A flat lead leaves a mini servo through its end wall and needs protection there from sharp bends and from a 10 N pull. The lead has three cores of 1.2 mm, side by side at 1.25 mm pitch.

Use the wall's outer face and the lead's centre line as datum. The wall is 1.05 mm thick. Its opening is 4.9 mm wide, and reaches 0.95 mm below the centre line and 1.2 mm above it, where two case halves close on the part. The upper half is stepped: only the wall's outer 0.5 mm comes down to 1.2 mm, the rest ends 1.7 mm above the centre line. The opening's lower corners are rounded by 0.7 mm, its upper ones are square. Inside, a circuit board's edge stands 2.0 mm from the datum face, from 1.7 to 2.5 mm above the centre line, and two posts leave 6.2 mm between them.

The part is threaded onto the lead before soldering and must stay in place while the case is open. Dust should stay out. 200,000 a year.

Bending and sealing both call for something soft, so this is a TPE moulding, with a side core for the lead's slot.

The slot follows the three cores but is 1.05 mm high for 1.2 mm cores, so it grips them. Outside the wall, a sleeve 4.3 mm long and 5.5 x 2.4 mm spreads the bend.

The neck is 4.7 mm wide, 0.2 less than the opening. It is 2.4 mm high where the closed case leaves 2.15, so the halves pinch it by 0.25 mm, over the wall's outer 0.5 mm. That tightens the hold on the lead and closes the gap against dust, except perhaps at the two upper corners, where the opening is square and the neck rounded by 0.7 mm. There the flange covers the gap from behind.

Against pulling, a flange of 5.8 x 4.4 mm sits behind the wall. It is 0.8 mm thick and ends 0.1 mm short of the board. Posts, wall and board edge keep it from sliding until the case is closed. Only the soldered lead keeps it from lifting out, so until then the case lies with its open side up. Whether the grip holds 10 N on the lead is to be tested.

The model, in FreeCAD:

```python
"""Cable collar. Grips the flat lead; x = 0 is the outside of the case. Its flange plugs in between the two posts, the end wall and the board."""

import FreeCAD as App
import Part
from FreeCAD import Vector

WALL = 1.05
STEP_PLAY = 0.05
CORE_D, CORE_PITCH = 1.2, 1.25
COLLAR_OUT, COLLAR_W, COLLAR_T, COLLAR_R = 4.3, 5.5, 2.4, 0.7
COLLAR_NECK_W = 4.7
COLLAR_FLANGE_W = 5.8
COLLAR_FLANGE_T = 0.8
COLLAR_FLANGE_H = 4.4
COLLAR_GRIP = 0.15
COLLAR_GROOVE = WALL + STEP_PLAY


def collar_block(x, length, width, height=COLLAR_T):
    block = Part.makeBox(length, width, height, Vector(x, -width / 2, -height / 2))
    corners = [e for e in block.Edges if abs(e.CenterOfMass.x - (x + length / 2)) < 1e-4]
    return block.makeFillet(COLLAR_R, corners)


def slot_face(x, pitch, height):
    y, r = pitch / 2, height / 2
    return Part.Face(Part.Wire([
        Part.LineSegment(Vector(x, -y, -r), Vector(x, y, -r)).toShape(),
        Part.Arc(Vector(x, y, -r), Vector(x, y + r, 0), Vector(x, y, r)).toShape(),
        Part.LineSegment(Vector(x, y, r), Vector(x, -y, r)).toShape(),
        Part.Arc(Vector(x, -y, r), Vector(x, -y - r, 0), Vector(x, -y, -r)).toShape(),
    ]))


collar = collar_block(-COLLAR_OUT, COLLAR_OUT, COLLAR_W)
collar = collar.makeFillet(0.3, [e for e in collar.Edges if abs(e.CenterOfMass.x + COLLAR_OUT) < 1e-4])
neck = collar_block(0, COLLAR_GROOVE, COLLAR_NECK_W)
flange = collar_block(COLLAR_GROOVE, COLLAR_FLANGE_T, COLLAR_FLANGE_W, COLLAR_FLANGE_H)
collar = collar.multiFuse([neck, flange]).removeSplitter()
slot = slot_face(-COLLAR_OUT, 2 * CORE_PITCH, CORE_D - COLLAR_GRIP)
collar = collar.cut(slot.extrude(Vector(2 * COLLAR_OUT, 0, 0)))

result = collar
Part.show(result)
```
